Above a robot's arm a shaft rises and falls 330 mm. It needs a fixed guard that keeps hands and dust away. Heights in mm are from the shoulder of the arm's plastic cover.

- The cover has a spigot above the shoulder, Ø46.8 and 12 high; the guard is glued on it.
- The shaft is Ø20 and carries a stop collar of Ø40. At its highest the shaft's end is at 273 and the collar's top at 270.75; there the shaft rests on a stop of rubber 5 thick.
- A separate cap, Ø46.8 and 7 thick, sits inside the guard's upper end, right over the raised shaft. Its Ø22 eye lets the tool's wires and air tubes in, and gives the shaft's end room if the rubber of its stop yields. Three M3 set screws hold it, 3.5 below its top face, at 40°, 160° and 280°.
- Nothing may stand higher than 373.
- The guard carries only its own weight and the odd knock. It is in plain view. 1,000 a year.

A round guard of one section is stock tube cut to length, so nothing has to be formed. I take 6063-T6, 50 × 1.5 mm. Its Ø47 bore fits the Ø46.8 spigot with 0.1 mm all round for glue, and clears the Ø40 collar by 3.5 mm. The bore of ordinary extruded tube can be a few tenths too small, and would then take neither spigot nor cap, so I order drawn tube with the bore held to 47.0 to 47.2 mm.

The length as drawn is 280 mm: 273 for the raised shaft and 7 for the cap. That leaves no gap between them, but the Ø20 shaft would enter the cap's Ø22 eye, not strike the cap. The Ø40 collar cannot enter it, and stands only 273 − 270.75 = 2.25 mm below the cap. A hard run onto the stop could squeeze the 5 mm rubber by more than that, and the collar would then knock the cap and the guard's glued joint. So the tube must be 3 mm longer, 283 mm: the collar then has 5.25 mm, more than the rubber's whole thickness, and the top stays well below 373. The tube weighs about π × 48.5 × 1.5 × 283 × 2.7 / 10⁶ = 0.17 kg, little for a plastic cover to carry.

After sawing, both ends are faced, so that the tube stands upright on the shoulder, and chamfered 0.3 mm. Three Ø3.1 holes lie 3.5 mm below the top. The set screws pass through them into the cap and act as pins. Paint finishes it, since it is the most visible part of the arm.

CAD program (build123d, mm):

```python
"""Shaft tube."""

import math
from typing import NamedTuple
from build123d import *

UP = (0, 0, 1)
PITCH = {3: 0.5, 4: 0.7, 5: 0.8, 6: 1, 8: 1.25}  # ISO metric coarse
POINT = 140  # drill point


class Holes(NamedTuple):
    """Like holes: their mouths, the way into the metal, and a counterbore (diameter, depth)."""
    kind: str
    at: list
    way: tuple
    d: float
    depth: float
    blind: bool = False
    sink: tuple = (0, 0)


def polar(r, angle):
    return r * math.cos(math.radians(angle)), r * math.sin(math.radians(angle))


def circle(r, angles, z=0, x=0):
    return [(x + polar(r, a)[0], polar(r, a)[1], z) for a in angles]


def spaced(count, first=0):
    return [first + k * 360 / count for k in range(count)]


def radial(kind, r, angle, z, d, depth, blind=False):
    return Holes(kind, circle(r, [angle], z), (*polar(-1, angle), 0), d, depth, blind)


def slope(angle):
    return math.tan(math.radians(angle))


SEAM_Z = 454
ROOF_Z = 576
TUBE_TOP = 857  # must become 860, for a tube 283 long
COVER_H = ROOF_Z - SEAM_Z
BOSS_TOP = COVER_H + 1
TUBE_D = 50
TUBE_WALL = 1.5
TUBE_SCREW_Z = 3.5
TUBE_L, TUBE_BORE = TUBE_TOP - SEAM_Z - BOSS_TOP, TUBE_D - 2 * TUBE_WALL
TUBE_PROFILE = [(TUBE_BORE / 2, 0, 0.3), (TUBE_D / 2, 0, 0.3), (TUBE_D / 2, TUBE_L, 0.3), (TUBE_BORE / 2, TUBE_L, 0.3)]
TUBE_ANGLES = spaced(3, 280)
TUBE_HOLES = [radial("drill", TUBE_D / 2, a, TUBE_L - TUBE_SCREW_Z, 3.1, TUBE_WALL + 0.5) for a in TUBE_ANGLES]


def corners(profile):
    """The profile's points, with a chamfer where a point has a third number."""
    out = []
    for k, point in enumerate(profile):
        here = Vector(*point[:2])
        beside = [profile[k - 1], profile[(k + 1) % len(profile)]] if len(point) > 2 else []
        out += [tuple(here + (Vector(*p[:2]) - here).normalized() * point[2])[:2] for p in beside] or [point]
    return out


def outline(points, plane=Plane.XY):
    return Face(Wire.make_polygon([plane.from_local_coords((*p, 0)) for p in points]))


def turn(profile, x=0, mode=Mode.ADD):
    """Revolves a profile of (radius, z) about an upright axis."""
    revolve(outline([(x + r, z) for r, z in corners(profile)], Plane.XZ), Axis((x, 0, 0), UP), mode=mode)


def pilot_depth(holes):
    return holes.depth + (2 * PITCH[holes.d] if holes.kind == "tap" else 0.6 * (holes.kind == "ream")) * holes.blind


def pilot_d(holes):
    return {"drill": holes.d, "ream": round(holes.d - 0.2, 1), "tap": round(holes.d - PITCH.get(holes.d, 0) + 0.01, 1)}[holes.kind]


def seats(holes, lift=0):
    """Where the screws of these holes bear."""
    way = Vector(holes.way)
    return [Location(Plane(Vector(p) + way * (holes.sink[1] - lift), z_dir=-way)) for p in holes.at]


def drill(*groups):
    for holes in groups:
        r, core, (sink_d, sink_depth) = holes.d / 2, pilot_d(holes) / 2, holes.sink
        mouth = [(sink_d / 2, 0), (sink_d / 2, -sink_depth), (r, -sink_depth)] if sink_d else [(r, 0)]
        tip = [(core, -holes.depth), (core, -pilot_depth(holes))] if holes.blind and core < r else []
        end = pilot_depth(holes) + core / slope(POINT / 2) * holes.blind
        tool = Solid.revolve(outline([(0, 0), *mouth, (r, -holes.depth), *tip, (0, -end)], Plane.XZ), 360, Axis.Z)
        with Locations(*seats(holes, sink_depth)):
            add(tool, mode=Mode.SUBTRACT)


def turned(profile, *holes):
    with BuildPart() as piece:
        turn(profile)
        drill(*holes)
    return piece.part


result = turned(TUBE_PROFILE, *TUBE_HOLES)
```
